- Where it goes: between an aluminium bearing housing and its flat 3 mm steel cap, on the outside of a pipe robot.
- It keeps water and grit out of a greased bearing, in puddles and under a hose, from 0 to 40 °C.
- Housing face, about the shaft's axis: 76 mm round, with four flats 57 mm apart; the cap has the same outline.
- Bore in that face: 40 mm, with a 0.5 mm chamfer.
- Four M5 screws on a 64 mm circle, midway between the flats, draw the cap down.
- Nothing turns against it.
- 60 a year.

Two flat faces and four screws call for a flat gasket. Nitrile stands both the grease and the water, and a 1 mm sheet can be cut to any outline without a mould.

The outline follows the housing's face, so no edge hangs out for a hose to lift. The screws are tightened until the rubber is 0.8 mm thick, a squeeze of a fifth.

The opening is 42 mm, a little more than the 41 mm over the bore's chamfer. The rubber therefore lies on flat metal only. At the flats, the narrowest place, that leaves a sealing band 7.5 mm wide.

The screw holes are 5.5 mm. Inside each there are still 8 mm of rubber toward the bore, so water that creeps along a screw has the band to cross as well.

CAD program (CadQuery, mm):

```python
"""Cap gasket."""

import cadquery as cq

SHAFT_BEARING = (17, 40, 16, 22)
HOUSING_SEAT = SHAFT_BEARING[1] + 0.02  # H7, in which an outer ring can slide
HOUSING_FLANGE_D = 76
HOUSING_FLATS = 57
HOUSING_PCD = 64
RUBBER_T = 1
CLEAR = {2.5: 2.9, 3: 3.4, 4: 4.5, 5: 5.5, 6: 6.6, 8: 9}


def housing_outline(thickness):
    """The outline of the bearing housing's face, as a plate: a circle with four flats."""
    flats = cq.Workplane("XY").rect(HOUSING_FLATS, HOUSING_FLATS).extrude(thickness)
    return (
        cq.Workplane("XY")
        .circle(HOUSING_FLANGE_D / 2)
        .extrude(thickness)
        .intersect(flats)
        .rotate((0, 0, 0), (0, 0, 1), 45)
    )


gasket = (
    housing_outline(RUBBER_T)
    .faces(">Z")
    .workplane(origin=(0, 0, 0))
    .circle(HOUSING_SEAT / 2 + 1)
    .polarArray(HOUSING_PCD / 2, 0, 360, 4)
    .circle(CLEAR[5] / 2)
    .cutThruAll()
)

result = gasket
```
